- Joins a flexible solder-wire tube to the thin steel needle that aims the wire at a soldering tip, and lets both be clamped.
- All positions lie on the needle's axis, measured from the point where the wire meets the tip.
- Needle: 2.11 outside, from 6 to 66. Its upper end is flared to 2.9.
- Wire tube: PTFE, 4 outside. It must end at the needle's flare and not pull out.
- Clamp block: reamed bore of 6, from 50 to 70, with a screw from the side. The fitter slides the part in it to set the aim.
- Wire up to 1.6 passes through.
- The lower end sits in the heat and flux of the iron, so the needle's joint must stand it.
- Quantity: 400 a year.

Heat rules out glue and plastic near the tip, so the holder is turned from 304 stainless and the needle is silver-brazed into it. The seat is 2.2 wide, which leaves 0.045 a side for the braze, and 18 long to keep the needle straight. The needle goes in from above, and its flare can't pass the seat.

Above the seat the bore opens to 3.3, enough for the flare. The last 10 mm are threaded M4. The soft tube screws into that thread and stops at the needle's mouth, at 66.

The body runs from 20 to 76, so 14 mm of bare needle reach toward the joint. The shank is ground to 5.97 and slides in the 6 mm bore without rocking; about 1 mm of wall remains round the thread. A collar 10 across, with a cone in front of it, keeps the holder from being pushed up through the block.

The model, in CadQuery:

```python
"""Needle holder."""

import cadquery as cq

HOLDER_D = 6
HOLDER_SPAN, HOLDER_PLAY, NEEDLE_SEAT = (20, 76), 0.03, (2.2, 18)
TUBE_D = 4
HOLDER_THREAD = 10
PITCH = {3: 0.5, 4: 0.7, 5: 0.8, 6: 1, 8: 1.25}


def profile(*points):
    """The half section (radius, z) of a round piece."""
    return cq.Workplane("XZ").polyline(points).close()


(nose, top), r, bore, core = HOLDER_SPAN, (HOLDER_D - HOLDER_PLAY) / 2, NEEDLE_SEAT[0] / 2, (TUBE_D - PITCH[TUBE_D]) / 2
holder = profile(
    (bore, nose), (2, nose), (5, nose + 6), (5, nose + 8), (r, nose + 8), (r, top - 0.4), (r - 0.4, top), (TUBE_D / 2, top),
    (TUBE_D / 2, top - HOLDER_THREAD), (core, top - HOLDER_THREAD), (core, nose + NEEDLE_SEAT[1]), (bore, nose + NEEDLE_SEAT[1] - 0.3),
).revolve(360, (0, 0, 0), (0, 1, 0))

result = holder
```
